Floor of a pool robot's dry room and roof of its pump. Datum: head axis, z 0 at the outer shell's seam.

- Shell: radius 76.5, wall 2.4, snout 48 wide at y −88.5. The bumper on its nose (+y), 38 wide and 4 proud, is split at the seam.
- Pump walls end at z −2.5; the lower cover meets the rim at z −12. Its 2.9 mm screws pass at radius 69, 42° either side of ±x.
- Nozzle: from x −9.5 to 21 at its mouth (y −88.5), parallel to the snout's right side. From y −63.5 to the mouth the lower cover's walls end at z −12, and this part carries them on.
- Dry housing: 120.5 bore over a 116 × 2.5 O-ring, brim at z 4.6; six 2.9 mm screws from below, radius 68, from 0°.
- Motor mount: 18.5 plug, O-ring 1.5 thick at z 2, flange at z 9; 2.2 mm screws at radius 20.5, 90/210/330°.
- Battery: 37.4 × 19 at y −33.5; cradle feet at (±7, −50), z 7.
- Vane: axis along x at z −12, from x 82, on a 6 mm snap pin gripping at x 74 with a 4.9 neck, 2.2 long. Its dog (56° wide, radii 6.2 to 9, 2.8 long) rests 35° above −y and swings 65° upward.
- 3 m of water; 60 N lift; 50,000 yearly.

Water at 3 m presses on the floor with 0.03 MPa × π × 58² mm² = about 320 N. A 2.5 mm ABS floor alone would bulge, so ten radial ribs stand on it and end 0.1 mm under the housing's brim, which then shares the load.

The O-ring sits round a spigot of 58.25 mm radius. The 2 mm gap to the housing squeezes it by 20%, whatever the screws do. Every housing screw passes outside this ring, so none can leak inward.

A collar with an 18.7 mm bore takes the motor mount's O-ring, and three posts carry its flange. A low fence locates the battery.

The rim hangs 12 mm down as a skirt and forms the upper part of the nozzle's cheeks. On its side a boss carries an 11 mm stub round the vane's pin. A pocket in the boss, 121° long, stops the 56° dog after 65°. One slide forms boss and stub; the rest draws vertically.

The model, in build123d:

```python
"""Sealing base. Floor of the dry room and roof of the pump; its rim is the black band that carries the vane's stub.

z counts from the pool floor here: the shell's seam, z 0 in the brief, lies at SHELL_Z = 153.
"""

import math
from build123d import *

WALL = 2.4
THIN = 2.0
RIB = 1.4
DRAFT, FINE = 1.0, 0.6  # of walls; of ribs, bosses and bores
SMALL_PILOT = 1.7
SMALL_BOSS = 5.5
LARGE_CLEAR = 3.3
VENT = 3  # holes that let the air out as the robot sinks
AXLE_D = 6
PIN_NECK = (4.9, 2.2, 5.1)
BAND_Z = 141
SHELL_Z = 153
SKIRT_R = 76.5
SNOUT = [(24, -88.5, 2), (40, -60, 0)]
BUMPER = (4, 19, 3.8)  # proud, half its width, high at its face
BUMPER_SWEEP = {1: (7.5, 14), -1: (5.5, 10)}
PLATE_SCREWS = [(69, a) for a in (42, 138, 222, 318)]  # radius, angle
NOZZLE, NOZZLE_Y = (-9.5, 6, 21), SNOUT[0][1]  # x of its left wall, rib and right wall, at the mouth
JET_SLANT = (SNOUT[1][0] - SNOUT[0][0]) / (SNOUT[1][1] - NOZZLE_Y)
CHEEK_Y = -63.5  # from here to the mouth, the upper half of its walls is the black band's
CEILING_Z = SHELL_Z - 2.5
MOTOR_Z = 165
MOUNT_Z = MOTOR_Z - 3
MOUNT_SCREWS = [(20.5, a) for a in (90, 210, 330)]
MOUNT_RING, MOUNT_GLAND, MOUNT_RING_Z = (16, 1.5), (1.2, 2), 155  # O-ring round its plug, squeezed 20%; gland: deep, wide
MOUNT_BORE = sum(MOUNT_RING) + MOUNT_GLAND[0]
COLLAR_TOP = 159
O_RING, GLAND, GLAND_Z = (116, 2.5), (2, 3.4), SHELL_Z + 1.2  # squeezed 20% between spigot and housing, whatever the screws do
SPIGOT_R, SOCKET_R = (sum(O_RING) - GLAND[0]) / 2, (sum(O_RING) + GLAND[0]) / 2
BRIM_R = SOCKET_R + WALL
BRIM_Z = GLAND_Z + GLAND[1]
PROPS = [(46, -55), (21, -30), (21, 0), (21, 30), (21, 60)]  # from radius, angle: ribs that carry 3 m of water to the housing's walls
HOUSING_SCREWS = [(68, a) for a in range(0, 360, 60)]
PACK, PACK_Y = (37.4, 19, 68), -33.5  # two 18650 cells
CRADLE_Z = 160
CRADLE_SCREW = (7, -50)
VANE_REST = 35
VANE_LIFT = 65
BOSS_R, BOSS_X, STUB_R, STUB_END = 11.3, (74.2, 81.8), 5.5, 88


def slope(degrees):
    return math.tan(math.radians(degrees))


def polar(r, degrees):
    return r * math.cos(math.radians(degrees)), r * math.sin(math.radians(degrees))


def both(half):
    """The corners of a right half, and their mirror image."""
    return [*half, *[(-x, *rest) for x, *rest in reversed(half)]]


def sides(*spots):
    """Each spot, right and left."""
    return [(s * x, y) for x, y in spots for s in (1, -1)]


def oblong(x0, x1, y0, y1, r=0):
    (x0, x1), (y0, y1) = sorted((x0, x1)), sorted((y0, y1))
    return [(x0, y0, r), (x1, y0, r), (x1, y1, r), (x0, y1, r)]


def moved_in(corners, inset):
    """The corners after each side has moved inward: inset is one size, or one for the side after each corner."""
    count = len(corners)
    insets = inset if isinstance(inset, list) else [inset] * count
    points = [Vector(*c[:2]) for c in corners]
    hand = math.copysign(1, sum(points[k - 1].cross(points[k]).Z for k in range(count)))
    ways = [(points[(k + 1) % count] - points[k]).normalized() for k in range(count)]
    out = []
    for k, point in enumerate(points):
        turn = ways[k - 1].cross(ways[k]).Z * hand
        point = point + (ways[k] * insets[k - 1] - ways[k - 1] * insets[k]) / turn
        r = corners[k][2] and max(corners[k][2] - math.copysign(1, turn) * min(insets[k - 1], insets[k], key=abs), 0.4)
        out.append((point.X, point.Y, r))
    return out


def rounded(points, radii):
    """Lines and arcs round a closed row of points in space."""
    ends = []
    for k, (point, r) in enumerate(zip(points, radii)):
        back, on = (points[k - 1] - point).normalized(), (points[(k + 1) % len(points)] - point).normalized()
        half = math.radians(back.get_angle(on)) / 2
        ends.append((point + back * (r / math.tan(half)), point + (back + on).normalized() * (r / math.sin(half) - r), point + on * (r / math.tan(half))))
    edges = []
    for k, r in enumerate(radii):
        edges += [Edge.make_three_point_arc(*ends[k])] if r else []
        edges.append(Edge.make_line(ends[k][2], ends[(k + 1) % len(ends)][0]))
    return edges


def outline(corners, at=Plane.XY, inset=0):
    corners = moved_in(corners, inset)
    return rounded([at.from_local_coords((x, y, 0)) for x, y, _ in corners], [r for *_, r in corners])


def closed(rings):
    """The solid between rings of edges, ruled from each to the next."""
    faces = [Face(Wire(rings[0])), Face(Wire(rings[-1]))]
    for low, high in zip(rings, rings[1:]):
        for a, b in zip(low, high):
            if a.geom_type == b.geom_type == GeomType.LINE and (a % 0).cross(b % 0).length < 1e-7:
                faces.append(Face(Wire.make_polygon([a @ 0, a @ 1, b @ 1, b @ 0])))
            else:
                faces.append(Shell.make_loft([Wire([a]), Wire([b])], ruled=True).face())
    return Solid(Shell(faces))


def stepped(corners, levels, at=Plane.XY):
    """An outline drawn through levels (height, inset)."""
    return closed([outline(corners, at.offset(z), inset) for z, inset in levels])


def drafted(corners, z0, z1, draft=FINE, inset=0, at=Plane.XY):
    """An outline at z0, extruded to z1 and narrowing by the draft (one angle, or one for each side)."""
    drafts, insets = (v if isinstance(v, list) else [v] * len(corners) for v in (draft, inset))
    square = [i / math.cos(math.radians(d)) for i, d in zip(insets, drafts)]
    return stepped(corners, [(z0, square), (z1, [i + abs(z1 - z0) * slope(d) for i, d in zip(square, drafts)])], at)


def along(corners, inset=0, y0=-220, y1=220):
    """An end view (x, z), extruded along y."""
    return Solid.extrude(Face(Wire(outline(corners, Plane.XZ.offset(-y0), inset))), (0, y1 - y0, 0))


def drilled(spots, d, z0, z1):
    return [peg(spot, d, z0, z1, 0) for spot in spots]


def turned(corners, z0, z1, inset=0):
    """A contour (radius, z) that is closed to the z axis at z0 and z1, revolved."""
    ring = [(0, z0, 0), *corners, (0, z1, 0)]
    return Solid.revolve(Face(Wire(outline(ring, Plane.XZ, [0, *[inset] * (len(corners) - 1), 0, 0]))), 360, Axis.Z)


def peg(spot, d, z0, z1, draft=FINE, at=Plane.XY):
    """A boss or a cored hole of diameter d at z0, narrowing toward z1."""
    base = Plane(at.from_local_coords((*spot, z0)), at.x_dir, at.z_dir * math.copysign(1, z1 - z0))
    high = abs(z1 - z0)
    return Solid.make_cone(d / 2, d / 2 - high * slope(draft), high, base) if draft else Solid.make_cylinder(d / 2, high, base)


def rib(a, b, z0, z1, t=RIB, draft=FINE):
    """A rib from a to b that is t thick at its edge z1 and thicker toward its root z0."""
    a, b = Vector(*a), Vector(*b)
    side = (b - a).normalized().cross(Vector(0, 0, t / 2))
    return drafted([(p.X, p.Y, 0) for p in (a + side, b + side, b - side, a - side)], z1, z0, -draft)


def spun(shape, degrees, spot=(0, 0)):
    return shape.rotate(Axis((*spot, 0), (0, 0, 1)), degrees)


def pair(*shapes):
    """The shapes and their mirror images."""
    return [*shapes, *[shape.mirror(Plane.YZ) for shape in shapes]]


def head_plan(z0, z1, wall=0):
    """The round skirt with its snout: full size at the shell's seam, narrowing downward."""
    inset = wall + (SHELL_Z - z0) * slope(DRAFT)
    return peg((0, 0), 2 * (SKIRT_R - inset), z0, z1, DRAFT) + drafted(both(SNOUT), z0, z1, DRAFT, inset)


def jet(x, y, r=0):
    """A corner on the line that leaves the nozzle's mouth at x."""
    return x + (y - NOZZLE_Y) * JET_SLANT, y, r


def jet_strip(x0, x1, y0, y1):
    return [jet(x0, y0), jet(x1, y0), jet(x1, y1), jet(x0, y1)]


HUB_PLANE = Plane((0, 0, BAND_Z), (0, 1, 0), (1, 0, 0))  # looks along the vane's axis
DOG = 56
DOG_WEB = 21


def sector(r0, r1, a0, a1, x0, x1, at=HUB_PLANE):
    """Part of a ring round the vane's axis; angles run from +y over the top."""
    spot = lambda r, a: at.from_local_coords((*polar(r, a), x0))
    arcs = [Edge.make_three_point_arc(spot(r, a), spot(r, (a + b) / 2), spot(r, b)) for r, a, b in ((r0, a0, a1), (r1, a1, a0))]
    return Solid.extrude(Face(Wire([arcs[0], Edge.make_line(arcs[0] @ 1, arcs[1] @ 0), arcs[1], Edge.make_line(arcs[1] @ 1, arcs[0] @ 0)])), at.z_dir * (x1 - x0))


def bumper(way):
    """The upper (1) or lower (-1) half of the bumper under the nose."""
    (out, half, face), (knee, end) = BUMPER, (SHELL_Z + way * z for z in BUMPER_SWEEP[way])
    side = [(SKIRT_R + out, SHELL_Z, 0), (SKIRT_R + out - 0.1, SHELL_Z + way * face, 0.6), (SKIRT_R + 0.4, knee, 5), (SKIRT_R - 1.5, end, 0)]
    return turned(side, SHELL_Z, end) & drafted(oblong(-half, half, 60, 90), SHELL_Z, end + way * 4, DRAFT)


(left, _, right), top = NOZZLE, BRIM_Z - 0.1
ears, towers = ([polar(*spot) for spot in screws] for screws in (HOUSING_SCREWS, MOUNT_SCREWS))
rest = 180 - VANE_REST
with BuildPart() as base:
    add([head_plan(SHELL_Z, BAND_Z), bumper(-1)])
    add(peg((0, 0), 2 * (SKIRT_R - THIN - 0.2), BAND_Z, CEILING_Z) + drafted(both(SNOUT), BAND_Z, CEILING_Z, FINE, THIN + 0.2), mode=Mode.SUBTRACT)
    add(drafted(jet_strip(left - THIN, left + 0.5, NOZZLE_Y + 1, CHEEK_Y - 0.3), BAND_Z, CEILING_Z, -FINE))  # the nozzle's left cheek
    add(drafted(jet_strip(left, right + 0.2, -95, CHEEK_Y + 1), BAND_Z, CEILING_Z), mode=Mode.SUBTRACT)
    # Spigot of the O-ring, with the shoulder that centres the housing, and the ribs within it
    with BuildSketch(Plane.XZ):
        Polygon((SPIGOT_R - THIN, SHELL_Z), (SOCKET_R - 0.2, SHELL_Z), (SOCKET_R - 0.22, GLAND_Z), (SPIGOT_R + 0.02, GLAND_Z),
                (SPIGOT_R - 0.02, top - 0.5), (SPIGOT_R - 0.3, top), (SPIGOT_R - THIN + 0.1, top), align=None)
    revolve()
    add(pair(*[rib(polar(r, a), polar(SPIGOT_R - 1, a), SHELL_Z, top) for r, a in PROPS]))
    # Three ribs centre the shell
    bore = SKIRT_R - WALL
    guide = along([(bore - 6, SHELL_Z, 0), (bore - 0.25, SHELL_Z, 0), (bore - 0.5, top, 1), (bore - 3, top, 1)])
    add([spun(guide & rib((BRIM_R, 0), (SKIRT_R, 0), SHELL_Z, top + 1, 1.6), a) for a in (90, 210, 330)])
    # Collar and bosses of the motor's mount, fence of the battery, bosses of its cradle
    add([peg((0, 0), MOUNT_BORE + 2 * THIN, COLLAR_TOP, SHELL_Z, -FINE), *[peg(spot, SMALL_BOSS, MOUNT_Z, SHELL_Z, -FINE) for spot in towers]])
    add([rib((0, 0), spot, SHELL_Z, top) for spot in towers])
    fence = oblong(-PACK[0] / 2, PACK[0] / 2, PACK_Y - PACK[1] / 2, PACK_Y + PACK[1] / 2, 8)
    add(drafted(fence, SHELL_Z, CRADLE_Z - 1, FINE, -0.3 - 1.6) - drafted(fence, SHELL_Z, CRADLE_Z - 1, -FINE, -0.3))
    add([peg(spot, SMALL_BOSS, CRADLE_Z, SHELL_Z, -FINE) for spot in sides(CRADLE_SCREW)])
    # Boss and stub of the vane. The first pocket is the track of its dog, the others save plastic
    add(peg((0, 0), 2 * BOSS_R, BOSS_X[1], BOSS_X[0] - 1, -FINE, HUB_PLANE) & drafted(oblong(BOSS_X[0] - 0.15, 90, -20, 20), SHELL_Z, 125))
    add(peg((0, 0), 2 * STUB_R, BOSS_X[1], STUB_END, FINE, HUB_PLANE))
    track = (rest - DOG / 2 - VANE_LIFT, rest + DOG / 2)
    opposite = sum(track) / 2 + 180
    pockets = [track, (track[1] + DOG_WEB, opposite - DOG_WEB / 2), (opposite + DOG_WEB / 2, track[0] + 360 - DOG_WEB)]
    holes = [sector(STUB_R + 0.2, 9.4, a, b, BOSS_X[1] - 3, BOSS_X[1]) for a, b in pockets]
    holes += [peg((0, 0), d, x, STUB_END, 0, HUB_PLANE) for d, x in ((AXLE_D + 0.1, BOSS_X[0] + PIN_NECK[1] - 0.3), (PIN_NECK[2], BOSS_X[0] - 1))]
    holes.append(peg((0, 0), MOUNT_BORE - 2 * (MOUNT_RING_Z - CEILING_Z) * slope(FINE), CEILING_Z, COLLAR_TOP, -FINE))
    holes.append(peg((0, 0), MOUNT_BORE + 1.2, COLLAR_TOP, COLLAR_TOP - 2, 20))  # lead-in
    holes += drilled(towers, SMALL_PILOT, MOUNT_Z, MOUNT_Z - 6)
    holes += drilled([*ears, *[polar(*spot) for spot in PLATE_SCREWS]], LARGE_CLEAR, CEILING_Z, SHELL_Z)
    holes += drilled(sides(CRADLE_SCREW), SMALL_PILOT, CRADLE_Z, CRADLE_Z - 6)
    add(holes + drilled([polar(69, a) for a in (22, 158, 202, 338)], VENT, CEILING_Z, SHELL_Z), mode=Mode.SUBTRACT)

result = base.part
```
